Inside a plug-in motor coupling, a metal insert takes the torque from the motor's key and passes it to a plastic hub moulded round it.

Datum: the hub's seat on the gearbox's input shaft, z towards the motor.

- Motor shaft: 19 mm, from z = 17 down to z = −23, with a key 6 mm wide and 32 mm long that stands 2.5 mm above the shaft. The fitter slides it in by hand.
- Plastic hub: 34 mm across between its lugs from z = −12 to 0, 46 mm from there to z = 3, and 38 mm above that, up to z = 13. It needs at least 2.5 mm of plastic round the insert, also over its motor end.
- Below z = −12 the insert runs free in a 28.8 mm bore that ends at z = −26.
- Torque 7 Nm at 1,400 rpm; 5,000 a year.

The key would press into plastic, so the insert is steel. It's a plain turned part, and free-cutting 11SMnPb30 is strong enough: 7 Nm at 9.5 mm radius is 740 N on the key, about 11 MPa over some 26 mm of contact.

The sleeve runs from z = −25 to 10, which covers the shaft's end and leaves 3 mm of plastic over the motor end. Its tail is 28 mm across and its head 32, so the plastic is 3 mm thick round both. The head is to be knurled for the plastic to grip; it's drawn plain.

The bore is 19.03 mm for a sliding fit, and goes right through, so the 6 mm keyway can be broached in one pass. At the keyway's corners, the tail's wall is down to 1.3 mm. That is the thinnest place, and acceptable at this torque.

CAD program (build123d, mm):

```python
"""Coupling sleeve."""

from collections import namedtuple
from math import cos, radians
from build123d import *

Key = namedtuple("Key", "width height length in_shaft in_hub")  # DIN 6885 A
Shaft = namedtuple("Shaft", "start steps grooves keys")  # steps (d, end), grooves (d, from, width), keys (key, d, middle)
SNUG = 0.012
SLIP = 0.03
EDGE = 0.5
MOTOR_SHAFT_D, MOTOR_KEY = 19, Key(6, 6, 32, 3.5, 2.8)  # IEC 80: 19 x 40
HUB_FACE = 13
HUB_CAP = 3
SLEEVE_D, SLEEVE_FROM, TAIL_D, TAIL_END = 32, 1.5, 28, 25
CENTRE_HOLE = 4
CHAMFERS = {**dict.fromkeys((12, 14, 15, 18, 20, 24, 25, 28, 32, 36, 44, 55), EDGE), 30: 2, 35: 1}  # by diameter
COUPLING_SLEEVE = Shaft(-TAIL_END, [(TAIL_D, SLEEVE_FROM), (SLEEVE_D, HUB_FACE - HUB_CAP)], [], [])  # its head is knurled; drawn plain


def turned(points):
    """The solid of an (r, z) outline about z."""
    with BuildPart() as part:
        with BuildSketch(Plane.XZ):
            Polygon(*points, align=None)
        revolve(axis=Axis.Z)
    return part.part


def tube(bore, outside, z0, z1):
    return turned([(bore / 2, z0), (outside / 2, z0), (outside / 2, z1), (bore / 2, z1)])


def hub_keyway(key, bore, z0, z1):
    with BuildPart() as part:
        with Locations((0, 0, z0)):
            Box(bore / 2 + key.in_hub, key.width, z1 - z0, align=(Align.MIN, Align.CENTER, Align.MIN))
    return part.part


def bore_contour(d, z0, z1):
    return [(d / 2 + EDGE, z0), (d / 2, z0 + EDGE), (d / 2, z1 - EDGE), (d / 2 + EDGE, z1)]


def shaft_contour(shaft):
    """(r, z) along a stepped shaft; a step has its chamfer where it stands above its neighbour."""
    points, z = [], shaft.start
    sizes = [0, *(d for d, end in shaft.steps), 0]
    for before, (d, end), after in zip(sizes, shaft.steps, sizes[2:]):
        edge = CHAMFERS.get(round(d), 0)
        points += [(d / 2 - edge, z), (d / 2, z + edge)] if edge and before < d - 2 * edge else [(d / 2, z)]
        points += [(d / 2, end - edge), (d / 2 - edge, end)] if edge and after < d - 2 * edge else [(d / 2, end)]
        z = end
    return points


def make_shaft(shaft, centres=()):
    """A stepped shaft with its grooves and keyways, and centre holes in the ends that centres names (-1, 1)."""
    with BuildPart() as part:
        add(turned([(0, shaft.start), *shaft_contour(shaft), (0, shaft.steps[-1][1])]))
        for way in centres:
            end = shaft.steps[-1][1] if way > 0 else shaft.start
            add(turned([(0, end), (CENTRE_HOLE / 2, end), (0, end - way * CENTRE_HOLE * cos(radians(30)))]), mode=Mode.SUBTRACT)
        for d, z, width in shaft.grooves:
            add(tube(d, d + 8, z, z + width), mode=Mode.SUBTRACT)
        for key, d, middle in shaft.keys:
            with BuildSketch(Plane.YZ.offset(d / 2 - key.in_shaft)):
                with Locations((0, middle)):
                    SlotOverall(key.length, key.width - 2 * SNUG, rotation=90)
            extrude(amount=key.height, mode=Mode.SUBTRACT)
    return part.part


SLEEVE_BORE = bore_contour(MOTOR_SHAFT_D + SLIP, -TAIL_END, HUB_FACE - HUB_CAP)

with BuildPart() as part:
    add(make_shaft(COUPLING_SLEEVE))
    add(turned([(0, -TAIL_END), *SLEEVE_BORE, (0, HUB_FACE - HUB_CAP)]), mode=Mode.SUBTRACT)
    add(hub_keyway(MOTOR_KEY, MOTOR_SHAFT_D, -TAIL_END, HUB_FACE), mode=Mode.SUBTRACT)

result = part.part
```
